This plate closes the mouth of a 5.5 bar air cylinder and guides its rod. Heights start at the face of the standpipe's ring below, which has a 46 mm bore and sends four M6 screws 8 mm into the plate on a 63.5 mm circle.

The cylinder slides over the plate. Its bore is 73 mm from 0.5 to 14.5 mm, then narrows to 65 mm. Four M6 screws come in radially at 8.5 mm, 45° from the others. The air port begins at 20.5 mm and must stay open.

The rod is 11.96 mm thick and strokes 33.4 mm. It runs in a bought bush, 16.03 mm outside and 12 mm long, with 100 N sideways. Air pushes the plate down with 0.55 × π/4 × (65² − 12²) = 1,760 N, or pulls the cylinder away with 1,710 N. Rod and cylinder must be airtight. The actuator is kept out of the bake-out heat. 400 a year.

In cool air, away from the vacuum, aluminium will do. I turn the plate from 6061-T6 in two steps that follow the cylinder's bore: 72.9 mm up to 14.3 mm, then 64.9 mm up to 20.4 mm, just short of the air port.

The outer O-ring sits on the smaller step. It therefore passes the cylinder's 73 mm mouth and the screw holes without being squeezed. Its groove floor of 61.8 mm leaves 1.6 mm for a 2 mm cord, a squeeze of 20%.

A 2 mm boss of 45.94 mm centres the plate in the ring. The rod's bush is pressed into a 16 mm seat from that side. The rod's O-ring lies beyond it, toward the pressure, in a 15.3 mm groove.

The axial threads are blind, 10.5 mm deep, and the radial ones enter below the O-ring, so neither opens a path for the air.

CAD program (build123d, mm):

```python
"""End plate."""

from math import cos, radians, sin
from build123d import *

SCREW_ROW = 31.75
M6 = 6
M6_CORE = 5
RING_BORE = 46
PIPE_TOP_Y = 307
CYL_D = 78
CYL_MOUTH_D = 73
CYL_SEAL_D = 65
RADIAL_Y = 315.5
END_T, END_RIM_T, END_BOSS_H, END_SEAL_Z, END_GROOVE_D = 20.4, 14.3, 2, 17.8, 61.8
END_THREAD, END_DEPTH, RADIAL_THREAD, RADIAL_DEPTH = 10.5, 12, 12.5, 15
ROD_SEAL_Z, ROD_GROOVE_D, CORD2_GROOVE_W = 13.5, 15.3, 2.7
ROD_BUSH_D = 16
ROD_BUSH_L = 12
ROD_D = 12
PILOT_PLAY = 0.06
LEAD_IN = 0.3


def toward(start, length, angle):
    return start[0] + length * cos(radians(angle)), start[1] + length * sin(radians(angle))


RADIAL_ANGLES = (45, 135, 225, 315)
UP = (Align.CENTER, Align.CENTER, Align.MIN)
CUT = Mode.SUBTRACT


def barrel(d, z0, z1, mode=Mode.ADD):
    """A cylinder along z at each current location."""
    with Locations((0, 0, min(z0, z1))):
        Cylinder(d / 2, abs(z1 - z0), align=UP, mode=mode)


def cross_hole(d, length, start, way):
    with Locations(Plane(start, z_dir=way)):
        barrel(d, 0, length, CUT)


def rim(builder, d, *heights):
    """The round edges of one diameter at the given heights."""
    circles = builder.edges().filter_by(GeomType.CIRCLE)
    return [e for e in circles if abs(2 * e.radius - d) < 0.001 and any(abs(e.arc_center.Z - z) < 0.001 for z in heights)]


with BuildPart() as plate:
    barrel(CYL_MOUTH_D - 2 * PILOT_PLAY, 0, END_RIM_T)
    barrel(CYL_SEAL_D - PILOT_PLAY, 0, END_T)
    barrel(RING_BORE - PILOT_PLAY, -END_BOSS_H, 0)
    Hole(ROD_D / 2 + 0.1)
    barrel(ROD_BUSH_D, -END_BOSS_H, ROD_BUSH_L - END_BOSS_H, CUT)
    with BuildSketch(Plane.XZ):
        with Locations((END_GROOVE_D / 2, END_SEAL_Z)):
            Rectangle(CYL_D, CORD2_GROOVE_W, align=(Align.MIN, Align.CENTER))
        with Locations((0, ROD_SEAL_Z)):
            Rectangle(ROD_GROOVE_D / 2, CORD2_GROOVE_W, align=(Align.MIN, Align.CENTER))
    revolve(axis=Axis.Z, mode=CUT)
    chamfer(rim(plate, CYL_MOUTH_D - 2 * PILOT_PLAY, END_RIM_T) + rim(plate, CYL_SEAL_D - PILOT_PLAY, END_T) + rim(plate, RING_BORE - PILOT_PLAY, -END_BOSS_H), LEAD_IN)
    with PolarLocations(SCREW_ROW, 4):
        barrel(M6, 0, END_THREAD, CUT)
        barrel(M6_CORE, 0, END_DEPTH, CUT)
    for angle in RADIAL_ANGLES:
        start, way = (*toward((0, 0), CYL_MOUTH_D / 2, angle), RADIAL_Y - PIPE_TOP_Y), toward((0, 0), -1, angle)
        cross_hole(M6, RADIAL_THREAD, start, way)
        cross_hole(M6_CORE, RADIAL_DEPTH, start, way)

result = plate.part
```
